A charging plug parks in a holster and is kept there by a hook on its latch. This is the piece the hook grabs. Heights are above the nose's axis, depths are into the holster from the nose's shoulder.

- Holster: a tunnel 14.6 mm wide at its floor, from height 23.2 to 40.5, ending at depth 35. Ledges 2.3 mm wide run along both sides at height 23.2. A boss behind the end wall takes a 2.9 mm screw at height 34.
- Hook: 11 mm wide; its holding face is at depth 17 and its lower edge at height 25.7. It lifts 4.9 mm when released.
- The parked plug droops by about 1°, so allow at least 2 mm of play for the hook to drop in.
- Pull on the hook: 100 N outward. Pushing the plug home: up to 100 N, without touching the button.
- Outdoors, wet, 50 °C, used daily.
- Make 20,000 a year.

Strength in a small space and a surface that a hook rubs every day point to glass-filled nylon, injection moulded.

The piece is an L. Its foot, 3.5 mm thick, is screwed to the tunnel's end. A bar 14 mm wide and 2 mm thick runs forward on the ledges to the tooth.

The tooth's top is at height 28.7, so the hook engages by 3 mm. Lifted 4.9 mm, it clears by 1.9 mm. The holding face is at depth 14.7, which leaves the 2.3 mm of play the drooping plug needs. In front, a 30° ramp lifts the hook as the plug goes in, and the ledges take the push.

A 100 N pull acts 3 mm above the bar's middle: 300 / 9.3 + 100 / 28 = 36 MPa, without help from the ledges. It also tips the foot about its top edge, so the screw sees 100 × 12.3 / 5.5 = 224 N.

The 36 MPa leaves out the notches. The bar's inside corners, at the tooth and at the foot, lie on its stretched side. Left sharp, they would at least double the stress, and glass-filled nylon cracks from such corners. Both have a radius of 0.5 mm, a quarter of the bar's thickness, which keeps the peak to about 1.5 × 36 = 54 MPa. Wet and at 50 °C, the nylon breaks at roughly 80 MPa. The hook's lower edge passes 0.5 mm above the bar, so it still seats on the flat of the tooth.

The model, in CadQuery:

```python
"""Catch. Origin on the nose's axis at its shoulder: x points out of the holster, y up, z across."""

from math import radians, tan
import cadquery as cq

HOOK = -17
CATCH_LOW = 23.2
CATCH_TOP = 28.7
CATCH_SCREW = 34
CATCH_BACK = 3.5
TOOTH = HOOK + 2.3
DEPTH = 35
TUNNEL_W = 15
TUNNEL_TOP = 40.5
HALF_W = TUNNEL_W / 2 - 0.5
DRAFT = 0.5
CORNER = 0.5  # radius where the bar meets the tooth and the foot


def pegs(spots, d, tip, root, draft=0.6, on="YZ"):
    """Drafted bosses or cored holes: d across at the tip, wider toward the root."""
    root_radius = d / 2 + abs(tip - root) * tan(radians(draft))
    return (
        cq.Workplane(on)
        .workplane(offset=root)
        .pushPoints(spots)
        .circle(root_radius)
        .extrude(tip - root, taper=draft)
    )


outline = [
    (-DEPTH, CATCH_LOW),
    (TOOTH + 8.2, CATCH_LOW),
    (TOOTH + 8.2, CATCH_LOW + 1.5),
    (TOOTH + 1.2, CATCH_TOP),
    (TOOTH, CATCH_TOP),
    (TOOTH, CATCH_LOW + 2),
    (CATCH_BACK - DEPTH, CATCH_LOW + 2),
    (CATCH_BACK - DEPTH, TUNNEL_TOP - 1),
    (-DEPTH, TUNNEL_TOP - 1),
]

# Half the piece, drafted away from z = 0. Its inside corners are rounded before it is mirrored
middle = cq.Wire.makePolygon([cq.Vector(x, y, 0) for x, y in outline], close=True)
end = middle.offset2D(-HALF_W * tan(radians(DRAFT)), "intersection")[0]
end = end.moved(cq.Location(cq.Vector(0, 0, -HALF_W)))
half = cq.Workplane(obj=cq.Solid.makeLoft([middle, end]))
for x in (TOOTH, CATCH_BACK - DEPTH):
    corner = cq.NearestToPointSelector((x, CATCH_LOW + 2, -HALF_W / 2))
    half = half.edges(corner).fillet(CORNER)

catch = half.union(half.mirror("XY")).cut(
    pegs([(CATCH_SCREW, 0)], 3.2, CATCH_BACK + 0.5 - DEPTH, -DEPTH)
)

result = catch
```
